A 300 kg tracked robot needs a bar across its nose that meets walls and door frames before the tracks do. It joins a flat, upright steel nose face 342 mm wide, which runs from 195 to 300 mm above the floor; the belts reach 327 mm to each side of the centreline and end 110 mm behind that face. The underside must stay at least 150 mm up, so that the belts reach a step first, and the top below 300 mm, where a drive overhangs. At worst the robot pushes with 3 kN on one end of the bar. It is rained on and sprayed, and 40 are needed a year.

The push on one end decides the section. The end stands about 160 mm outside the nose, so 3 kN gives 0.48 kNm there. A 100 × 50 × 3 mm rectangular tube, standing on edge, has a section modulus of about 15,000 mm³ in that direction, hence some 32 MPa. That is low for S235, which also welds straight to the steel nose.

Sawn stock tube needs only a cut to length and two drilled holes. At 660 mm it covers the belts by 3 mm a side. The 100 mm height gives a long weld on the nose face and still fits between the step clearance and the drive above.

The open ends are closed with welded plates. Water that still gets in, or is left from washing before painting, leaves through two 6 mm holes in the lower wall, 300 mm either side of the middle.

The part in CadQuery (millimetres):

```python
"""Bumper, drawn about its own middle: its length runs along z and its height along x, and +x points down on the robot."""

import cadquery as cq

BUMPER_L = 660
BUMPER_W = 50
BUMPER_H = 100
BUMPER_WALL = 3


def box_tube(w, h, wall, length):
    """Hollow section about z."""
    outer = cq.Workplane("XY").box(w, h, length).edges("|Z").fillet(wall + 1)
    inner = cq.Workplane("XY").box(w - 2 * wall, h - 2 * wall, length).edges("|Z").fillet(1)
    return outer.cut(inner)


# drains
drains = (
    cq.Workplane("YZ")  # u = y, v = z, depth along +x
    .workplane(offset=BUMPER_H / 2 - BUMPER_WALL)
    .pushPoints([(0, -300), (0, 300)])
    .circle(6 / 2)
    .extrude(BUMPER_WALL)
)

result = box_tube(BUMPER_H, BUMPER_W, BUMPER_WALL, BUMPER_L).cut(drains)
```
